Two upright guide rods and a lead screw lift the cutter of a robotic mower, and their upper ends need tying together. The rods are 8 mm across with M4 threads in their ends and stand 76 mm apart. The screw, also 8 mm, turns midway between them and ends 6 mm below the rods' tops. The carrier's two guide sleeves, 17 mm across with a 12 mm bronze bush flush in each end, ride on the rods and must be stopped when their upper faces are 6 mm below the rod tops. The lift motor can push with 120 N against that stop. The carrier's nut, 22 mm wide, then reaches to 21 mm below the rod tops. It is dry in there, and 20,000 are wanted a year.

The job is to hold three ends in line and to be an end stop, with only 60 N at each rod. A small moulding in glass-filled nylon does both.

A plate 20 × 94 mm and 2.5 mm thick lies on the rod tops, with an M4 screw into each. Bosses of 13 mm reach down 6 mm round the rods, and their lower faces stop the sleeves by landing on the bushes. Each meets its bush on about 33 mm², so 60 N gives 1.8 MPa. The bores are 8.2 mm, loose enough to drop over both rods without forcing them together.

The middle boss goes lower, to 12 mm below the rod tops, so that it surrounds the last 6 mm of the lead screw. Its bore narrows from 8.6 mm at the mouth to 8.4 mm at the plate, so it only steadies the turning screw and doesn't clamp it. It still clears the raised nut by 9 mm. A 2 mm rib joins the three bosses and stiffens the plate. All bosses point down from the plate, so the mould parts at the plate's underside without slides.

The part in CadQuery (millimetres):

```python
"""Lift bridge, the right way up. The rods' tops are at z = 256, and the lead screw's axis is at x = 80, y = 0."""

import math
import cadquery as cq

DRAFT, FINE_DRAFT = 1, 0.6  # degrees on the plate's edge and the rib; on bosses and bores
CLEAR = 4.4
SIDES = (-1, 1)
LIFT = 30
SCREW_X = 80
RODS, ROD_D, ROD_Z, ROD_FLOOR, SLEEVE_Z = (SCREW_X, 38), 8, (136, 256), 2.5, (184, 220)  # in line with the screw, so that it can't cock the slide


def slope(degrees):
    return math.tan(math.radians(degrees))


def both(points):
    """Each point on the left and on the right."""
    return [(x, s * y) for x, y in points for s in SIDES]


def seat(d, z0, z1, at=(0, 0), lead=0.4):
    """A hole from its mouth at z0 up to z1, with a lead-in. It is d across at z1, and has draft."""
    mouth = d / 2 + (z1 - z0 - lead) * slope(FINE_DRAFT)
    return (
        cq.Workplane("XZ")
        .polyline([(0, z0), (mouth + lead, z0), (mouth, z0 + lead), (d / 2, z1), (0, z1)])
        .close()
        .revolve(360, (0, 0, 0), (0, 1, 0))
        .translate((at[0], at[1], 0))
    )


BRIDGE_SIZE = (20, 2 * RODS[1] + 18)

foot, top, steady, screw = SLEEVE_Z[1] + LIFT, ROD_Z[1] + ROD_FLOOR, ROD_Z[1] - 12, (SCREW_X, 0)

plate = (
    cq.Workplane("XY", origin=(*screw, ROD_Z[1]))
    .placeSketch(cq.Sketch().rect(*BRIDGE_SIZE).vertices().fillet(8))
    .extrude(top - ROD_Z[1], taper=DRAFT)
)
rib = (
    cq.Workplane(cq.Plane((*screw, ROD_Z[1] + 1), (1, 0, 0), (0, 0, -1)))
    .rect(2, 2 * RODS[1])
    .extrude(ROD_Z[1] - foot, taper=DRAFT)
)
rod_bosses = (
    cq.Workplane("XY", origin=(0, 0, foot))
    .pushPoints(both([RODS]))
    .circle((ROD_D + 5) / 2)
    .extrude(ROD_Z[1] + 1 - foot, taper=-FINE_DRAFT)
)
screw_boss = (
    cq.Workplane("XY", origin=(*screw, steady))
    .circle((ROD_D + 5) / 2)
    .extrude(ROD_Z[1] + 1 - steady, taper=-FINE_DRAFT)
)
bridge = plate.union(rib).union(rod_bosses).union(screw_boss)

for at in both([RODS]):
    bridge = bridge.cut(seat(ROD_D + 0.2, foot, ROD_Z[1], at))
bridge = bridge.cut(
    cq.Workplane("XY", origin=(0, 0, ROD_Z[1]))
    .pushPoints(both([RODS]))
    .circle(CLEAR / 2)
    .extrude(top - ROD_Z[1])
)
bridge = bridge.cut(seat(8.4, steady, ROD_Z[1], screw))  # steadies the lead screw's end

result = bridge
```
